The rear shell of a 19-inch screen module that tilts and slides in a rack drawer. Datum: x from the middle, y up the screen from the hinge axis, z out of its face (mm).
- Closes a folded bezel, outside x ±200, face z 9, y 23 to 388.5, viewing window to x ±189. Both are painted, 0.07 a face. Above y 388.5 the bezel's face runs on as a flange for the handle, whose body starts behind it at y 389.
- Panel controller, x −130 to 10, y 45 to 125, reaches back to z −9.5. This shell no deeper than z −12.
- Hinge arms start at x ±201.5. Their 4 mm shoulder screws pass at y 32/86, z −6.7; M3 panel screws at y 147/247/328, z 1.
- Lock bolts, 16 x 3, already stand out of both sides at y 376, z −2.6 when this part is fitted.
- Button housing below: x −138 to 100, down to y −4, the inner face of its bottom wall at y −2.5. Cable enters at x −116 to −86, below y 12, and is tied at x −26, y 3/10.
- Carries no load but its own.
- 2,000 a year.

Only 1.5 mm lies between the bezel's side and the hinge arm, so the shell must be thin and need no flange screws. I fold it from 1 mm DC01 as a shallow channel whose lips wrap round onto the bezel's face, up to the window's edge. At the top two tabs carry the lips 9 mm on over the handle's flange. It slides on from below, and the panel's own side screws hold it.

The play is 0.25 mm at sides and face. Two painted faces use up 0.14 mm, so it still slides, and its outside at x 201.25 clears the arms by 0.25 mm, or 0.18 mm once painted.

The lock bolts are in its way. I cut 4 mm high slots in the sides, open at the top edge, so that the pan passes them. A tongue at the bottom, notched for the cable, with two holes for its tie, closes the back of the button housing; the housing's ends at x −138 and 100 stay open.

The back lies at z −12 to −11, 1.5 mm from the controller, and the film that lines it there leaves 1.3 mm. That is its weak spot. Even with both sides kept from turning and the whole 365 mm height sharing the load, the 400 mm span gives 1.3 mm at 192 x 210,000 x 30.4 x 1.3 / 400³ = 25 N. So a light push low on the back can touch the controller, and users should close the screen by its handle. Without the film, only paint would then part the earthed steel from the controller's solder joints, and their points can cut through it. So I line the pan there, x −135 to 15, y 40 to 130, with polyester film 0.2 mm thick with its glue, before it goes on. The film still passes the bezel's rear edges, at z −10.5, by 0.3 mm, or 0.16 mm once painted. Lasered, folded, powder coated, then lined.

The part in CadQuery (millimetres):

```python
"""Back pan. Slides over the bezel from below; its lips wrap the face."""

import cadquery as cq

SIDES = (1, -1)  # right, left
THIN = 1
SHEET = 1.5
THICK = 3
M3_CLEAR = 3.4
LOCK_Y = (13, 29)
HINGE_Y = 397
ARM_SCREWS = (32, 86)
ARM_SCREW_Z = -6.7
RISER_GROMMET = (-110, 28)
FACE_Z, BACK_Z, BEZEL_X, SCREEN_Y, LIP_X, PAN_PLAY = 9, -12, 200, (23, 388.5), 189, 0.25
LCD_SCREWS = (147, 247, 328)
LCD_SCREW_Z = 1
TONGUE_X = (-138, 100)
TONGUE_Y = -4
CABLE_NOTCH = (RISER_GROMMET[0] - 6, RISER_GROMMET[0] + 24)
CATCH_Y = HINGE_Y - sum(LOCK_Y) / 2
CATCH_W = LOCK_Y[1] - LOCK_Y[0]
CATCH_Z = -2.6


def span(middle, size):
    return middle - size / 2, middle + size / 2


def block(x, y, z):
    """A box between two x, two y and two z."""
    size = [abs(b - a) for a, b in (x, y, z)]
    return cq.Workplane("XY").box(*size).translate((sum(x) / 2, sum(y) / 2, sum(z) / 2))


def side_holes(ys, z, d):
    """Pins that cross both side walls."""
    return cq.Workplane("YZ").pushPoints([(y, z) for y in ys]).circle(d / 2).extrude(BEZEL_X + 5, both=True)


t, (bottom, top) = THIN, SCREEN_Y
x, back, lip = BEZEL_X + PAN_PLAY + t / 2, BACK_Z + t / 2, FACE_Z + PAN_PLAY + t / 2

# Bent sheet: a rounded tube, open between the lips
outside = block(span(0, 2 * x + t), SCREEN_Y, (back - t / 2, lip + t / 2)).edges("|Y").fillet(2 * t)
inside = block(span(0, 2 * x - t), SCREEN_Y, (back + t / 2, lip - t / 2)).edges("|Y").fillet(t)
pan = outside.cut(inside).cut(block((-LIP_X, LIP_X), SCREEN_Y, span(lip, 2 * t)))

pan = pan.union(block(TONGUE_X, (TONGUE_Y + SHEET, bottom), span(back, t)))
for s in SIDES:
    pan = pan.union(block((s * LIP_X, s * (BEZEL_X - 2.5 * t)), (top, top + 9), span(lip, t)))

pan = pan.cut(side_holes(ARM_SCREWS, ARM_SCREW_Z, 4.5))
pan = pan.cut(side_holes(LCD_SCREWS, LCD_SCREW_Z, M3_CLEAR))
pan = pan.cut(block(CABLE_NOTCH, (TONGUE_Y, 12), span(back, 2 * t)))
pan = pan.cut(
    cq.Workplane("XY", origin=(0, 0, back))
    .pushPoints([(CABLE_NOTCH[1] + 60, y) for y in (3, 10)])
    .circle(M3_CLEAR / 2)
    .extrude(4, both=True)
)  # for the harness's tie
pan = pan.cut(block(span(0, 2 * x + 2), (CATCH_Y - CATCH_W / 2 - 0.5, top), span(CATCH_Z, THICK + 1)))

# Once painted, it is lined behind the panel's controller, x -135 to 15 and y 40 to 130, with 0.2 polyester film
result = pan
```
